Under each wing of a small foam drone a servo lies in an open pocket. It needs a lid that keeps it in and the airflow smooth. Datum: x outboard from the servo arm's middle plane, y aft from the servo's shaft, in mm.

- Servo: case to x 22.8, y −5.8 to 15.6; its lugs reach y −11.1 to 20.9. Mass 7 g.
- The arm swings in an open slot from x −3 to 3.2, which must stay free.
- A flat in the foam, x −5 to 27 and y −14 to 23, takes the lid. Behind y 14.6 and outboard of x 2.2 it is open for the servo's lead.
- Load: the servo's weight at 4 g, about 0.3 N. The pocket takes the rod's force.
- The owner must be able to remove it to change the servo.
- Two for each aircraft, 20,000 a year.

With 0.3 N to hold, a flat piece of film is enough. I cut it from 0.35 PET on a steel-rule die, which is quick and needs only a cheap tool. It is held by adhesive that peels off.

It measures 23.2 x 36.4, with 2 mm corners that don't lift easily. One edge lies at x 3.5, just clear of the arm's slot. The other three stay 0.3 inside the foam flat. The lid rests on foam ahead of the case and beyond its end, and the adhesive there carries the 0.3 N. At the rear there is no foam under it: it covers all but the last 2 of the lead's opening, as a free flap that reaches 7.1 past the case. That edge faces aft, so the airflow doesn't get under it.

The outline is symmetric across the span, so the same piece serves the left and right wings.

The part in FreeCAD (millimetres):

```python
"""Servo cover. A flat lid under the aileron servo.

Here x counts from the lid's middle, which lies 15.1 outboard of the arm's middle plane; y counts from the servo's shaft, and z up from the lid's outer face.
"""

import math
import FreeCAD as App
import Part
from FreeCAD import Vector

AILERON_SEAT = -3.4
AILERON_ROD = 45
SERVO_SIZE = (11.5, 21.3, 20.6)
ARM_Z = 2.2
SERVO_SEAT, SERVO_COVER_THICK = -5.4, 0.35
SERVO_Z = SERVO_SEAT + SERVO_SIZE[0] / 2 - AILERON_SEAT  # aileron servo's shaft, from the hinge
SERVO_Y = -math.sqrt(AILERON_ROD**2 - SERVO_Z**2)

SERVO_COVER = (-5, 27, SERVO_Y - 14, SERVO_Y + 23)

_, x1, y0, y1 = SERVO_COVER
width = x1 - ARM_Z - 1 - 2 * 0.3
length = y1 - y0 - 2 * 0.3
cover = Part.makeBox(width, length, SERVO_COVER_THICK, Vector(-width / 2, y0 - SERVO_Y + 0.3, 0))
corners = [e for e in cover.Edges if e.BoundBox.ZLength > SERVO_COVER_THICK / 2]
cover = cover.makeFillet(2, corners)

result = cover
Part.show(result)
```
